A camera head tilts between two upright arms. Design the outside of the arms and of the round body that joins them. Heights in mm above the table.

The fixed base below is white and 79.5 across, ending at z 35.75. A grey inner skin lines the U: its back starts at z 41.8 on the axis, rises sideways on a 55.4 radius, then 18.4, and runs up 30.4 to 31.1 from the axis. The head tilts about z 103. Its pivots sit flush in that skin's back, with rims 14.3 across, and must not move outward. A 2.2 harness climbs the middle of the left arm.

A floor disc, 75.5 across, top at z 40.2, offers seats at z 42.1 for 2 mm screws at (±23, ±23.5). Keep the arms below z 145 and the body within 90. The arms take a 10 N sideways pull. Make 60,000 a year.

This is the skin people see, so it is one piece of white ABS without a parting line up the arms. It is drawn along the axis: the cavity forms the outside and fills the U, and the core rises into both arms from below. The outside leans in by 0.7° for draft and curves in above z 97 on an 85 mm radius.

The wall is 1.7 mm. At the pivots that leaves about 6 mm inside each arm, enough for the harness.

Two ribs in each arm, 5.2 mm either side of the middle, start at z 94. They end 0.15 mm behind the inner skin, so they back the pivots' rims, and the harness runs up between them.

Four bosses meet the floor's screws. Two ribs in a V tie each to the wall against sideways load. The edge along the inner skin is left 0.3 mm blunt: a feather edge would not fill and would chip.

The part in build123d (millimetres):

```python
"""Yoke shell."""

import functools
import math
from build123d import *

PLATE = 1.6  # the floor disc
RIB = 1.1
DRAFT = 0.6  # bosses, ribs and bores
BOSS_D = 4.4  # for the 2 mm thread-forming screws
PILOT_D = 1.6
BODY_D = 79.5
BODY_DRAFT = 0.7
SEAM_Z, SEAM_R = 36, 0.2
SEAM_GAP = 0.5  # five moulded heights add up in it
FLOOR_Z = 38.6
FLOOR_SEAT_Z = FLOOR_Z + 1.9 + PLATE  # the floor's seats, on which the four bosses stand
YOKE_WALL = 1.7
ARM_BEND_Z, ARM_BEND_R = 97, 85  # the arms curve in above this height
U_FLOOR_Z, U_HALF, U_CROWN_R, U_CORNER_R, U_DRAFT = 43.2, 29, 54, 17, 0.55
LINER_T, LINER_PLAY = 1.4, 0.15
EDGE_LAND = 0.3  # the shell's edge along the liner is blunt
SHELL_SCREWS = [(x, y) for x in (-23, 23) for y in (-23.5, 23.5)]
ARM_RIB_Y, ARM_RIB_Z = 5.2, 94  # two ribs back each pivot and guide the harness
PIVOT_Z = 103


def tan(degrees):
    return math.tan(math.radians(degrees))


def polar(r, degrees):
    return r * math.cos(math.radians(degrees)), r * math.sin(math.radians(degrees))


def peg(d, root, tip, at=(0, 0), draft=DRAFT):
    """A boss or a core pin along z: d across at its tip, and wider by the draft toward its root."""
    plane, high = Plane((*at, root), z_dir=(0, 0, tip - root)), abs(tip - root)
    return Solid.make_cone(d / 2 + high * tan(draft), d / 2, high, plane) if draft else Solid.make_cylinder(d / 2, high, plane)


def pilot(mouth, end, at, d=PILOT_D):
    """The cored hole for a thread-forming screw: d across at its mouth."""
    return peg(d - 2 * abs(end - mouth) * tan(DRAFT), mouth, end, at)


def rib(wide, long, root, tip, at=(0, 0), turn=0, draft=DRAFT):
    """A rib along z: wide x long at its tip, and larger by the draft toward its root."""
    more = 2 * abs(tip - root) * tan(draft)
    ends = [Pos(*at, z) * Rot(0, 0, turn) * Wire.make_rect(wide + m, long + m) for z, m in ((root, more), (tip, 0))]
    return Solid.make_loft(ends, ruled=True)


def skin_r(z):
    """Radius of the yoke at a height."""
    return BODY_D / 2 - (z - SEAM_Z) * tan(BODY_DRAFT) - ARM_BEND_R + math.sqrt(ARM_BEND_R**2 - max(z - ARM_BEND_Z, 0) ** 2)


@functools.cache
def yoke_body(inset=0):
    bottom, top = SEAM_Z + SEAM_GAP / 2 - inset, ARM_BEND_Z + 40
    at = lambda z: (skin_r(z) - inset * ARM_BEND_R / math.sqrt(ARM_BEND_R**2 - max(z - ARM_BEND_Z, 0) ** 2), z)
    with BuildPart() as body:
        with BuildSketch(Plane.XZ):
            with BuildLine():
                Polyline(at(top), (0, top), (0, bottom), at(bottom), at(ARM_BEND_Z))
                Spline(*[at(z) for z in range(ARM_BEND_Z, top + 1, 5)])
            make_face()
        revolve(axis=Axis.Z)
    return body.part


def u_points(out):
    """Seven points (x, z) up the right half of the U's bottom, out from its face: three on the crown, four round the corner."""
    joint = math.degrees(math.asin((U_HALF - U_CORNER_R) / (U_CROWN_R - U_CORNER_R)))
    cx, drop = polar(U_CROWN_R - U_CORNER_R, joint - 90)
    crown = [polar(U_CROWN_R + out, joint * k / 2 - 90) for k in range(3)]
    corner = [polar(U_CORNER_R + out, joint - 90 + (90 - U_DRAFT - joint) * k / 4) for k in range(1, 5)]
    return [(x, U_FLOOR_Z + U_CROWN_R + z) for x, z in crown + [(cx + x, drop + z) for x, z in corner]]


def u_half(z, out=0):
    x, start = u_points(out)[-1]
    return x + (z - start) * tan(U_DRAFT)


@functools.cache
def channel(out=0):
    """The U between the arms, from front to back."""
    right, top = u_points(out), 2 * PIVOT_Z
    left = [(-x, z) for x, z in right]
    with BuildPart() as body:
        with BuildSketch(Plane.XZ):
            with BuildLine():
                ThreePointArc(left[2], right[0], right[2])
                ThreePointArc(*left[2::2])
                ThreePointArc(*right[2::2])
                Polyline(right[-1], (u_half(top, out), top), (-u_half(top, out), top), left[-1])
            make_face()
        extrude(amount=BODY_D, both=True)
    return body.part


@functools.cache
def arm_outline(out):
    """The arms from the side: the line along which the U, out from its face, meets the skin."""
    tip = next(z / 20 for z in range(20 * ARM_BEND_Z, 3000) if skin_r(z / 20) < u_half(z / 20, out))
    heights = [tip - d for d in (60, 50, 40, 31, 23, 16, 10, 5, 2, 0.6)]
    side = [(math.sqrt(skin_r(z) ** 2 - x * x), z) for x, z in u_points(out) + [(u_half(z, out), z) for z in heights]]
    y, z = side[0]
    with BuildPart() as body:
        with BuildSketch(Plane.YZ):
            with BuildLine():
                Spline(*side, (0, tip), *[(-a, b) for a, b in side[::-1]])
                Polyline((y, z), (y + 2, z - 2), (y + 2, 0), (-y - 2, 0), (-y - 2, z - 2), (-y, z))
            make_face()
        extrude(amount=BODY_D, both=True)
    return body.part


with BuildPart() as inside:
    add([peg(BOSS_D + 0.4, FLOOR_Z + 20, FLOOR_SEAT_Z, at) for at in SHELL_SCREWS])
    for x, y in SHELL_SCREWS:  # two ribs in a V tie each boss to the wall
        for turn in (math.degrees(math.atan2(y, x)) + math.copysign(1, x * y) * spread for spread in (-32, 55)):
            dx, dy = polar(5.5, turn)
            add(rib(8, RIB, FLOOR_Z + 22, FLOOR_SEAT_Z + 0.3, (x + dx, y + dy), turn))
    add([rib(BODY_D, 1, ARM_RIB_Z + 40, ARM_RIB_Z, (0, y)) for y in (-ARM_RIB_Y, ARM_RIB_Y)])
    add(yoke_body(YOKE_WALL / 2), mode=Mode.INTERSECT)
with BuildPart() as shell:
    add(yoke_body())
    fillet(shell.edges().group_by(Axis.Z)[0], SEAM_R)
    add(yoke_body(YOKE_WALL), mode=Mode.SUBTRACT)
    add(inside.part)
    add(channel(LINER_T + LINER_PLAY), mode=Mode.SUBTRACT)
    add(arm_outline(LINER_T + LINER_PLAY + EDGE_LAND), mode=Mode.INTERSECT)
    add([pilot(FLOOR_SEAT_Z, FLOOR_Z + 12, at) for at in SHELL_SCREWS], mode=Mode.SUBTRACT)

result = shell.part
```
